A commercial cooking cabinet needs a floor that closes its frame from below and carries the electrical units. Datum: centre of the frame, x right, y back.

- The frame's opening is 532 x 776 mm. The rails round it are 30 mm wide, with level tops.
- A 30 x 30 mm post rises at each corner of the frame, outside the opening's corners.
- A 46 mm drain hose passes down at (0, -244).
- A door catch stands directly on the front rail. It covers x 202 to 248 and y -418 to -405.
- Two steel channels, 510 mm long across the cabinet, are welded on at y 4 and y 344. With their units they weigh about 8 kg.
- The floor stays in the frame for good, and gets splashes and cleaning water.
- 400 a year.

The floor closes an opening and passes 8 kg to the frame. The channels end 11 mm short of the side rails, so they do the spanning and the sheet can be thin: 0.8 mm stainless 304, cut flat by laser and welded down.

It laps 24 mm onto each rail. That leaves 6 mm of bare rail outside the edge for the weld. The corners are cut away to clear the posts by 2.5 mm, which gives the outline its cross shape, 580 x 824 mm overall. The posts begin right at the opening's corners, so this clearance leaves a hole of 2.5 x 2.5 mm beside each post, where water would drip through. The four holes are filled with weld, from a filler rod, when the floor is welded down, and that closes the opening.

The drain hose gets a 47 mm hole. At the front edge a notch, 50 mm wide and 10 mm deep, leaves the rail bare under the door catch, with 2 mm to spare at each end and 3 mm behind it. No folds are needed, because the rails hold all four edges.

CAD program (CadQuery, mm):

```python
"""Floor."""

import cadquery as cq

THIN_T = 0.8
TUBE = 30
FRAME_X = 296
FRAME_FRONT = 23
FRAME_BACK = 859
FRAME_Y = (FRAME_FRONT + FRAME_BACK) / 2
CROSS_L, SIDE_L = 2 * (FRAME_X - TUBE), FRAME_BACK - FRAME_FRONT - 2 * TUBE
FLOOR_LAP = 24
FLOOR_PLAY = 2.5  # to the posts; the hole that it leaves beside each is filled with weld
BASIN_Y = 197
DRAIN_HOSE_D = 46
CATCH_X = 225


floor = (
    cq.Workplane("XY")
    .rect(CROSS_L - 2 * FLOOR_PLAY, SIDE_L + 2 * FLOOR_LAP)
    .extrude(THIN_T)
    .union(
        cq.Workplane("XY")
        .rect(CROSS_L + 2 * FLOOR_LAP, SIDE_L - 2 * FLOOR_PLAY)
        .extrude(THIN_T)
    )
)
floor = floor.cut(
    cq.Workplane("XY")
    .center(0, BASIN_Y - FRAME_Y)
    .circle((DRAIN_HOSE_D + 1) / 2)
    .extrude(THIN_T)
)
# the sill stays bare under the door catch
floor = floor.cut(
    cq.Workplane("XY")
    .center(CATCH_X, -SIDE_L / 2 - FLOOR_LAP)
    .rect(50, 20)
    .extrude(THIN_T)
)

result = floor
```
